The camera of our pipe crawler sits under a clear plastic dome on a printed nose. I need the part that holds the dome down and makes its seal tight.

Heights are from the nose's flat face. The dome is a sphere of 94 mm outside diameter with its centre 9.4 mm up. Its foot is a flange 99 mm across and 2 mm thick. Under the flange lies a foam seal, 1.2 mm thick when free, which should end up at 0.8 mm all round, however hard the screws are tightened.

The nose has six M2.5 threads on a 104 mm circle. Air inside may reach 150 mbar above the outside. Keep the part low, because the camera looks out just above it. It gets knocks, grit and hose water. 50 a year.

The seal's squeeze must not depend on the fitter, so the ring stands directly on the nose. A recess 2.8 mm deep takes the 2 mm flange and leaves exactly 0.8 mm for the foam.

The ring has to pass over the dome's widest place, 94 mm, so its bore is 94.6 mm. The recess is 99.6 mm wide. A lip 2.2 mm thick then laps the flange by 2.2 mm all round.

At 150 mbar the dome lifts with 0.015 N/mm² x 7,700 mm² = 115 N, or 19 N a screw, which is little for M2.5.

Outside, the ring is 110 mm across and only 5 mm high. The screw heads sit 1 mm deep in slots 5 mm wide, which are open to the outside. The 104 mm circle leaves 0.75 mm of metal between hole and recess; that is thin, but the clamp goes straight down beside it. Closed 5 mm counterbores would leave 0.5 mm of wall outside the screw heads, and only 0.1 mm at the chamfered top edge, which would tear on the mill or break off at a knock. An outside of 112 mm would leave 1.1 mm at that edge, but the ring would then reach 0.2 mm over the deck plate behind the nose, which has to lift out past it. In the slots the 4.7 mm heads still bear all round, 0.65 mm inside the ring's edge.

I turn it from thick-walled 6061 tube, which wastes less than bar, drill and slot it on the mill and anodise it black, so that it reflects little light into the camera.

The model, in build123d:

```python
"""Dome ring."""

from build123d import *

DOWN = (Align.CENTER, Align.CENTER, Align.MAX)


def circle_of(diameter, count, z, start=0):
    """Places on a bolt circle."""
    return [Rot(Z=start + 360 * k / count) * Pos(diameter / 2, 0, z) for k in range(count)]


CLEARANCES = {2: 2.4, 2.5: 2.9, 3: 3.4, 4: 4.5}
HEAD_ROOMS = {2.5: 5, 3: 6, 4: 8}  # counterbores
LEAD_IN = 0.4
GASKET_GAP = 0.8
DOME_R = 47
DOME_FLANGE_D = 99
DOME_FLANGE_T = 2
DOME_RING_D = 110
DOME_RING_T = 5
DOME_PCD = 104
DOME_RING_BORE, DOME_RING_RECESS, DOME_RING_LAP, DOME_SCREW_SEAT = 2 * DOME_R + 0.6, DOME_FLANGE_D + 0.6, GASKET_GAP + DOME_FLANGE_T, 4
DOME_SCREWS = circle_of(DOME_PCD, 6, DOME_SCREW_SEAT, 30)


def drill(places, diameter, depth):
    with Locations(*places):
        Cylinder(diameter / 2, depth, align=DOWN, mode=Mode.SUBTRACT)


def outline(corners, radius=0):
    """A closed polygon as a sketch, with rounded corners."""
    with BuildSketch(mode=Mode.PRIVATE) as sketch:
        with BuildLine():
            Polyline(*corners, close=True)
        make_face()
        if radius:
            fillet(sketch.vertices(), radius)
    return Sketch([face if face.normal_at().Z > 0 else -face for face in sketch.faces()])


def turned(points, mode=Mode.ADD):
    """Revolves an outline of (radius, z) about z."""
    revolve(Plane.XZ * outline(points), Axis.Z, mode=mode)


bore, recess, rim, lap = DOME_RING_BORE / 2, DOME_RING_RECESS / 2, DOME_RING_D / 2, DOME_RING_LAP
with BuildPart() as ring:
    turned([(recess, 0), (rim, 0), (rim, DOME_RING_T - LEAD_IN), (rim - LEAD_IN, DOME_RING_T), (bore, DOME_RING_T), (bore, lap), (recess, lap)])
    drill(DOME_SCREWS, CLEARANCES[2.5], DOME_RING_T)
    for place in DOME_SCREWS:  # the heads' slots run out through the rim: a closed counterbore would leave a sliver there
        with BuildSketch(Plane(place)):
            SlotCenterPoint((DOME_RING_D - DOME_PCD, 0), (0, 0), HEAD_ROOMS[2.5])
        extrude(amount=DOME_RING_T, mode=Mode.SUBTRACT)

result = ring.part
```
